- Job: shut the encoder at the back of a servo motor away from dust and water jets (IP65), and carry the signal connector.
- Datum: the flat rear face of the motor, and the motor's axis.
- Contents: 64 mm across up to 21 mm from the face, then 60 mm across up to 29 mm. Over the nut's width on the connector's side they keep within 26.5 mm of the axis, so that the nut passes as the cover goes on.
- Motor face: four M4 threads at (±29.5, ±29.5) mm, screws driven from behind; an O-ring in a groove from 69.5 to 73.5 mm across.
- Signal connector: axis 13.5 mm from the face, pointing square out from the motor's axis toward -X, its seat 39 mm from that axis. Its M14 × 1 stud is 10.5 mm long, with a flat toward +Y, 6 mm from the stud's centre, that must aim it. A ring nut, 19 mm across and 3.5 mm thick, holds it from inside.
- 20,000 a year.

A die-cast A380 cup suits a closed shape with a connector boss, and it draws straight off its core.

- The foot runs from 67 to 80 mm across, so it covers the O-ring groove with land on both sides. The bore narrows with depth but clears the contents.
- The inside is 32.5 mm deep against 29 mm of contents, under a 2.5 mm end wall.
- The screws stand outside the ring, in ears 5 mm thick. Four channels down the outside give the heads and the key a straight way in.
- A flat pad carries the connector. Its hole is D-shaped with 0.1 mm of play, so the stud goes in aimed.
- The nut needs a flat seat inside a round wall, so one is milled 32.5 mm from the axis. That leaves 6.5 mm of metal; with the 3.5 mm nut it uses 10 of the stud's 10.5 mm.
- A pair of flutes marks each of two flanks.

The model, in build123d:

```python
"""Encoder cover."""

from functools import cache
from math import cos, radians, sin, tan
from build123d import *

DRAFT, CORE_DRAFT, STOCK = 1, 2, 0.5
Z_COVER = -178
Z_END = -213
CLEARANCE = {3: 3.4, 4: 4.5, 5: 5.5, 6: 6.6}
COVER_FOOT_D, COVER_RIM_D, COVER_RIM_L, COVER_CROWN_D = 80, 74, 32.5, 62
COVER_L = Z_COVER - Z_END
CHANNEL_AT, CHANNEL_R, FLUTE_AT, FLUTE_W, FLUTE_DEPTH = 25, 3, 5.5, 6, 1.8
COVER_SCREW_AT, COVER_EAR_D, COVER_EAR_T, COVER_BORE, COVER_WALL = 29.5, 10, 5, 67, 2.5
Z_SIGNAL, SIGNAL_SEAT, SIGNAL_PAD_W, SIGNAL_THREAD = -191.5, 39, 22, 14
STUD_FLAT = 6
STUD_PLAY = 0.1
STUD_L = 10.5
NUT_SEAT, NUT_SEAT_W, NUT_SEAT_L, NUT_SEAT_R = 32.5, 19, 24, 4


def polar(r, angle):
    return r * cos(radians(angle)), r * sin(radians(angle))


def turned(point, angle):
    c, s = polar(1, angle)
    return point[0] * c - point[1] * s, point[0] * s + point[1] * c


def lean(height, angle=DRAFT):
    return height * tan(radians(angle))


QUARTERS = (0, 90, 180, 270)
COVER_SCREWS = [turned((COVER_SCREW_AT, COVER_SCREW_AT), a) for a in QUARTERS]


def half_section(*points):
    """A section to revolve, from (radius, z) corners; a third number rounds that corner."""
    with BuildSketch(Plane.XZ) as section:
        with BuildLine():
            Polyline(*[p[:2] for p in points], close=True)
        make_face()
        for r, z, radius in (p for p in points if len(p) == 3):
            fillet(section.vertices().sort_by_distance((r, z, 0))[0], radius)
    return section.sketch


SIGNAL_PLANE = Plane((-SIGNAL_SEAT, 0, Z_SIGNAL - Z_COVER), x_dir=(0, 0, 1), z_dir=(-1, 0, 0))


@cache
def encoder_cover_casting():
    """z = 0 is the motor's rear face; the cover reaches from it toward -Z."""
    foot_r, rim_r, bore_r = COVER_FOOT_D / 2, COVER_RIM_D / 2, COVER_BORE / 2
    with BuildPart() as casting:
        revolve(half_section((0, STOCK), (foot_r, STOCK), (rim_r, -COVER_RIM_L, 0.8), (COVER_CROWN_D / 2, -COVER_L, 3), (0, -COVER_L)), Axis.Z)
        # Channels down to the screw ears
        with BuildSketch(Plane.XY.offset(-COVER_L)):
            with GridLocations(2 * CHANNEL_AT + 20, 2 * CHANNEL_AT + 20, 2, 2):
                RectangleRounded(20, 20, CHANNEL_R)
        extrude(amount=COVER_L - COVER_EAR_T, taper=DRAFT, mode=Mode.SUBTRACT)
        with BuildSketch(Plane.XY.offset(STOCK)):
            with Locations(COVER_SCREWS):
                Circle(COVER_EAR_D / 2)
        extrude(amount=-COVER_EAR_T - STOCK, taper=CORE_DRAFT)
        # A pair of flutes in each flank
        for side in (1, -1):
            for x in (FLUTE_AT, -FLUTE_AT):
                for z, r, width in ((-COVER_L, rim_r, FLUTE_W), (-COVER_EAR_T, foot_r - STOCK, FLUTE_W - 1)):
                    with BuildSketch(Plane.XY.offset(z)):
                        with Locations((x, side * (r - FLUTE_DEPTH + 2))):
                            RectangleRounded(width, 5, 0.8)
                loft(mode=Mode.SUBTRACT)
        # Pad under the signal connector
        with BuildSketch(Plane.XY.offset(STOCK)):
            with Locations((-SIGNAL_SEAT - STOCK - 0.3, 0)):
                RectangleRounded(10, SIGNAL_PAD_W, 1.5, align=(Align.MIN, Align.CENTER))
        extrude(amount=Z_SIGNAL - Z_COVER - SIGNAL_PAD_W / 2, taper=DRAFT)
        # Inside, with a flat behind the connector's pad
        with BuildPart(mode=Mode.SUBTRACT):
            revolve(half_section((0, STOCK), (bore_r, STOCK), (bore_r - 1, COVER_WALL - COVER_RIM_L, 1.5),
                                 (COVER_CROWN_D / 2 - 3, COVER_WALL - COVER_L, 1.5), (0, COVER_WALL - COVER_L)), Axis.Z)
            split(bisect_by=Plane((0.15 - NUT_SEAT, 0, 0), z_dir=(1, 0, lean(1))))
    return casting.part


def stud_section(play=0):
    """The signal connector's M14 x 1 stud, with its flat toward +Y."""
    with BuildSketch() as section:
        Circle(SIGNAL_THREAD / 2 + play)
        split(bisect_by=Plane.XZ.offset(-STUD_FLAT - play))
    return section.sketch


with BuildPart() as cover:
    add(encoder_cover_casting())
    split(bisect_by=Plane.XY, keep=Keep.BOTTOM)
    split(bisect_by=SIGNAL_PLANE, keep=Keep.BOTTOM)
    with Locations(COVER_SCREWS):
        Hole(CLEARANCE[4] / 2, COVER_EAR_T + 1)
    # The hole's flat aims the connector; its nut bears on a milled seat
    extrude(SIGNAL_PLANE * stud_section(STUD_PLAY), -STUD_L, mode=Mode.SUBTRACT)
    with BuildSketch():
        with Locations((NUT_SEAT_R - NUT_SEAT, 0)):
            SlotCenterToCenter(NUT_SEAT_W, 2 * NUT_SEAT_R, rotation=90)
    extrude(amount=-NUT_SEAT_L, mode=Mode.SUBTRACT)

result = cover.part
```
